Between a robot's tool flange and the square post of its gripper sits one connecting piece. The flange is ISO 9409-1-100-6-M8: a 63 mm centring bore, 6 mm deep, six M8 threads on a 100 mm circle, and an 8 mm dowel on that circle, midway between two threads, that stands out 10 mm. The post is 56 mm square, on the same axis, with one side square to the dowel's radius and four M6 threads in its end at ±17 mm, 18 mm deep. A hose holder is clamped under two of the M8 screw heads. The load is 600 N sideways, 300 mm from the flange's face. It must be possible to change tools with the post attached, amid coolant splash. Plan for 300 a year.

The flange's pattern is round, so the adapter is a turned disc, 120 mm across and 22 mm thick, in 6061-T6, which keeps weight off the wrist.

A pilot of 62.96 mm, 5 mm high, centres it in the 6 mm deep bore, so the faces meet first. An 8.03 mm hole takes the dowel.

The post is screwed on from the flange's side. Its four M6 heads sink through the pilot to 7 mm below the face, which leaves 15 mm of metal under them and 2 mm between each counterbore and the pilot's edge. The M8 screws go in from the post's side, so the tool comes off with its post. Their heads clear the post's corners.

The load tips the post with 600 x 0.278 = 167 Nm. Each of the two M6 screws on the pulled side takes about 1.8 kN, far below its proof load of 11.7 kN.

The part in build123d (millimetres):

```python
"""Tool adapter."""

import math
from collections import namedtuple
from build123d import *

LEAD_IN = 0.5
PLAY = 0.04
CLEAR = {3: 3.4, 4: 4.5, 5: 5.5, 6: 6.6, 8: 9, 10: 11, 12: 13.5, 16: 17.5, 20: 22}


def polar(r, angle):
    return r * math.cos(math.radians(angle)), r * math.sin(math.radians(angle))


def circle_of(count, r, start=0):
    return [polar(r, start + 360 * k / count) for k in range(count)]


def grid(xs, ys):
    return [(x, y) for x in xs for y in ys]


def across_z(z, way=1, x=0, y=0):
    return Plane((x, y, z), (1, 0, 0), (0, 0, way))


TRACK_CORNER = 5.5
ISO_BOLTS, ISO_DOWEL, ISO_PILOT = circle_of(6, 50, 30), [(50, 0)], 63  # ISO 9409-1-100-6-M8


def wrap(circles, inset=0):
    """The face inside a band laid anticlockwise round circles (x, y, r); a negative radius is a hollow."""
    circles = [(Vector(x, y), r - inset) for x, y, r in circles]
    normals = [math.degrees(math.atan2((b - a).Y, (b - a).X) - math.acos((r - s) / (b - a).length))
               for (a, r), (b, s) in zip(circles, circles[1:] + circles[:1])]
    edges = []
    for k, (centre, r) in enumerate(circles):
        arrive, leave = normals[k - 1], normals[k]
        turn = (leave - arrive) % 360 if r > 0 else -((arrive - leave) % 360)
        after, s = circles[(k + 1) % len(circles)]
        edges.append(Edge.make_three_point_arc(*(centre + polar(r, arrive + turn * t) for t in (0, 0.5, 1))))
        edges.append(Edge.make_line(centre + polar(r, leave), after + polar(s, leave)))
    return Face(Wire(edges))


def sector(r, middle, half, width, corner=TRACK_CORNER):
    """The circles round a square-ended bar that is bent about the origin."""
    outer, inner = r + width / 2, r - width / 2
    centres = [math.hypot(outer - corner, corner), math.hypot(inner + corner, corner)]
    end = lambda way: [(*polar(at, middle + way * (half - math.degrees(math.asin(corner / at)))), corner) for at in centres[::way]]
    return [(0, 0, outer), *end(1), (0, 0, -inner), *end(-1)]


def prism(circles, z0, z1, plane=Plane.XY, draft=0):
    with BuildPart(mode=Mode.PRIVATE) as body:
        extrude(wrap(circles), z1 - z0, dir=(0, 0, 1), taper=draft)
    return plane.offset(z0).location * body.part


def spun(points, plane=Plane.XY):
    """A body of revolution about the plane's normal, from corners (r, z) or (r, z, radius)."""
    with BuildPart(mode=Mode.PRIVATE) as body:
        with BuildSketch(Plane.XZ) as half:
            Polygon(*[p[:2] for p in points], align=None)
            for r, z, radius in (p for p in points if len(p) == 3):
                fillet(half.vertices().sort_by_distance((r, z))[0], radius)
        revolve(axis=Axis.Z)
    return plane.location * body.part


def rod(d, z0, z1, plane=Plane.XY, bore=0, draft=0):
    return spun([(bore / 2, z0), (d / 2, z0), (d / 2 - abs(z1 - z0) * math.tan(math.radians(draft)), z1), (bore / 2, z1)], plane)


def block(x0, x1, y0, y1, z0, z1, edge=0):
    box = Solid.make_box(x1 - x0, y1 - y0, z1 - z0, Plane((x0, y0, z0)))
    return box.chamfer(edge, None, box.edges()) if edge else box


Cut = namedtuple("Cut", "kind plane spots d depth above cored pitch", defaults=[0])


def drilled(plane, spots, d, depth, above=0):
    return Cut("drill", plane, spots, d, depth, above, 0)


def sunk(plane, spots, d, depth, above=0):
    """Counterbores and spot faces."""
    return Cut("sink", plane, spots, d, depth, above, 0)


def reamed(plane, spots, d, depth, beyond=1):
    """beyond: how much deeper the drill goes."""
    return Cut("ream", plane, spots, d, depth, 0, beyond)


def pilot_drill(cut):
    """Diameter and full depth of the drill that opens a hole."""
    if cut.kind == "tap":
        return round(cut.d - cut.pitch, 1), cut.depth + 2 * cut.pitch
    if cut.kind == "ream":
        return round(cut.d - (0.2 if cut.d <= 13 else 0.5), 1), cut.depth + cut.cored
    return cut.d, cut.depth


def cutters(cut):
    """What a feature takes away."""
    r, top = cut.d / 2, cut.above
    if cut.kind == "skim":
        (x0, y0), (x1, y1) = cut.spots
        return [cut.plane.location * block(x0, x1, y0, y1, 0, top)]
    if cut.kind == "spigot":
        return [rod(cut.d, 0, top, cut.plane, cut.cored)]
    if cut.kind == "back":
        return [rod(cut.d, -cut.depth - top, -cut.depth, cut.plane, cut.cored)]
    if cut.kind in ("groove", "trench"):
        return [rod(cut.d, -cut.depth, top - cut.depth, cut.plane, cut.cored * (cut.kind == "trench"))]
    if cut.kind == "slot":
        return [prism([(*end, r) for end in cut.spots], -cut.depth, 0, cut.plane)]
    if cut.kind == "track":
        return [prism(sector(*cut.spots, cut.d), -cut.depth, 0, cut.plane)]
    side = [(r + LEAD_IN, 0), (r, -LEAD_IN), (r, -cut.depth)] if cut.kind == "seat" else [(r, top), (r, -cut.depth)]
    floor = -cut.depth
    if cut.kind in ("drill", "ream", "tap"):
        d, depth = pilot_drill(cut)
        side += [(d / 2, -cut.depth), (d / 2, -depth)] * (cut.kind != "drill")
        floor = -depth - d / 2 / math.tan(math.radians(59))
    tool = spun([(0, top), *dict.fromkeys(side), (0, floor)])
    return [cut.plane.location * Pos(*spot) * tool for spot in cut.spots]


def machine(*cuts):
    """Takes the features off the part that is being built."""
    holes = ("drill", "ream", "tap")
    for stage in ([c for c in cuts if c.kind not in holes], [c for c in cuts if c.kind in holes]):
        if stage:
            add([tool for cut in stage for tool in cutters(cut)], mode=Mode.SUBTRACT)


Turned = namedtuple("Turned", "start outside inside edge", defaults=((), LEAD_IN))


def contour(piece, inside=False):
    """The corners (r, z) of a turned piece's outside or bore, with every proud edge chamfered."""
    steps = (piece.inside or [(0, piece.outside[-1][1])]) if inside else piece.outside
    way, z, points = -1 if inside else 1, piece.start, []
    for k, (d, end) in enumerate(steps):
        proud = [d > 0 and (not 0 <= j < len(steps) or way * (d - steps[j][0]) > 2 * piece.edge) for j in (k - 1, k + 1)]
        r, c = d / 2, piece.edge
        ramp = k > 0 and abs(d - steps[k - 1][0]) < 0.1 < c
        points += [(r - way * c, z), (r, z + c)] if proud[0] else [(r, z + ramp)]
        points += [(r, end - c), (r - way * c, end)] if proud[1] else [(r, end)]
        z = end
    return points


ADAPTER_THICK = 22
POST_BOLTS = grid((-17, 17), (-17, 17))
ADAPTER = Turned(-ADAPTER_THICK, [(120, 0), (ISO_PILOT - PLAY, 5)])
ADAPTER_CUTS = [drilled(across_z(0), ISO_BOLTS, CLEAR[8], ADAPTER_THICK + 1), reamed(across_z(0), ISO_DOWEL, 8.03, 11),
                sunk(across_z(5), POST_BOLTS, 11, 12), drilled(across_z(-7), POST_BOLTS, CLEAR[6], ADAPTER_THICK - 6)]
piece = ADAPTER
cuts = ADAPTER_CUTS
grooves = ()
keyway = None

with BuildPart() as part:
    add(spun(contour(piece) + contour(piece, inside=True)[::-1]))
    for d, z0, z1 in grooves:
        add(rod(d + 8, z0, z1, bore=d), mode=Mode.SUBTRACT)
    if keyway:
        add(block(0, keyway[1], -keyway[0] / 2, keyway[0] / 2, piece.start, piece.outside[-1][1]), mode=Mode.SUBTRACT)
    machine(*cuts)

result = part.part
```
